Two of these pull the halves of a roof seamer together when its handle is closed. A spring stack and a nut sit at one end, a cross pin of the handle's linkage at the other.

All distances run from the housing's outer face on the spring side, positive toward the linkage.

- Housing: 0 to 44, with an 8.5 mm hole in which the part slides by 1.2 mm at each closing.
- Nut: thread M8, from -5.7 to -16.7 when set. It is turned in by 2 mm from snug, must then keep its setting under vibration, and must stay adjustable.
- Cross pin: 14 mm across, axis at 116.3, tapped M8 right through. A set screw in it bears on this part. Nothing may project beyond its far side.
- Pull: 950 N, rising to 1,400 N over a roof clip.
- Outdoors, lightly oiled.
- 800 pieces a year.

A plain 8 mm bright bar does the job: it slides in the 8.5 mm hole as drawn and takes M8 at both ends, so only sawing, threading and one cross hole remain. In 42CrMo4 the pull is no strain: 1,400 N on the thread's 36.6 mm² is 38 MPa. Blackening and oil protect it.

The length is 137.5 mm. One end reaches -14.7, which gives the nut 9 mm of thread. The other stops at 122.8, 0.5 mm inside the cross pin's far side. Each thread is 16 mm long, so the nut has room for its 2 mm of setting.

A 3 mm hole crosses the rod 4.5 mm from the nut's end, in the middle of the engaged thread. It takes a nylon pellet that rubs in the nut's thread and holds the setting without locking it. Even if the whole pull passed this section, about 14 mm² would carry 100 MPa.

The part in CadQuery (millimetres):

```python
"""Tie rod. z = 0 is the nut's end and +z points toward the linkage; the housing's outer face, the brief's zero, is at z = 14.7."""

import cadquery as cq

SHEET = 0.6
TREAD_D = 50
TREAD_SQUASH = 0.8
DRIVE_X = TREAD_SQUASH - SHEET - TREAD_D / 2
BODY_W = 44
BODY_BACK = DRIVE_X - BODY_W / 2
SLEEVE_L = 8.2
TIE_NUT = (16, 4.5, 12, 8, 7, 2.5)  # head, head height, spigot, thread, hexagon socket, how far the spigot enters its sleeve
NUT_ENGAGED = 9
ROD_OUT = SLEEVE_L - TIE_NUT[5] + NUT_ENGAGED  # of the tie rod, beyond the body
TIE_D = 8
PELLET_D = 3
PELLET_AT = NUT_ENGAGED / 2
TRUNNION_X = 69.5
TRUNNION_D = 14
TIE_START = BODY_BACK - ROD_OUT
TIE_L = TRUNNION_X + TRUNNION_D / 2 - 0.5 - TIE_START

rod = (
    cq.Workplane("XY")
    .circle(TIE_D / 2)
    .extrude(TIE_L)
    .faces("<Z or >Z")
    .edges()
    .chamfer(0.8)
)

pellet_hole = (
    cq.Workplane("YZ", origin=(0, 0, PELLET_AT))
    .circle(PELLET_D / 2)
    .extrude(TIE_D, both=True)
)

result = rod.cut(pellet_hole)
```
